Nine earthed screw heads sit in the middle of a live, turning faceplate on a welding positioner, and need a cover that keeps spatter and fixtures from bridging the two. Take the floor of the faceplate's pocket as datum; the pocket is 160 mm across and 4 mm deep. The screw heads and their washers fill a circle of 134 mm and reach 23 mm forward, over an insulating washer 142 mm across and 2 mm thick. A steel bracket lies on the faceplate with a 150 mm hole, and its front face is 28 mm from the datum. Nothing may stand out past that face. Build quantity is 240 a year.

The cover touches live steel and sits over earthed screws, with hot spatter landing on it. Cotton-phenolic laminate insulates and doesn't melt, and turning the cap from a slice of rod avoids a mould for 240 pieces.

It is a shallow cup with a flange. The flange, 159.6 mm across and 3.9 mm thick, drops into the pocket, and the bracket shuts it in with 0.1 mm of play. That needs no screws, which would only bring more metal across the insulation.

The cup is 149.4 mm outside, 0.3 mm clear of the bracket's hole all round. Its 2.5 mm wall leaves 144.4 mm inside, enough to pass over the 142 mm washer. At 27 mm high it ends 1 mm behind the bracket's face, and inside it clears the screw heads by 1.5 mm.

The model, in FreeCAD:

```python
"""Hub cap. Its flange is shut in between faceplate and bracket; its open end is z = 0."""

import FreeCAD as App
import Part
from FreeCAD import Vector

LEAD_IN = 1
BRACKET_HOLE = 150
POCKET_D, POCKET_DEEP = 160, 4  # for the hub cap's flange
HUB_CAP_H, HUB_CAP_WALL = 27, 2.5  # over the screws, which are on the frame's side of the insulation


def half_section(*steps):
    """Half the section of a turned piece, in the XZ plane, from corners (diameter, z) or (diameter, z, chamfer)."""
    points = [Vector(d / 2, 0, z) for d, z, *_ in steps]
    outline = []
    for k, (point, step) in enumerate(zip(points, steps)):
        neighbours = points[k - 1], points[(k + 1) % len(points)]
        outline += [point + (n - point).normalize() * step[2] for n in neighbours] if len(step) > 2 else [point]
    return Part.Face(Part.makePolygon(outline + outline[:1]))


outside, flange = BRACKET_HOLE - 0.6, POCKET_DEEP - 0.1
inside, floor = outside - 2 * HUB_CAP_WALL, HUB_CAP_H - HUB_CAP_WALL
section = half_section((inside, 0, 0.5), (POCKET_D - 0.4, 0, 0.5), (POCKET_D - 0.4, flange), (outside, flange), (outside, HUB_CAP_H, LEAD_IN),
                       (0, HUB_CAP_H), (0, floor), (inside, floor))
cap = section.revolve(Vector(0, 0, 0), Vector(0, 0, 1), 360)

result = cap
Part.show(result)
```
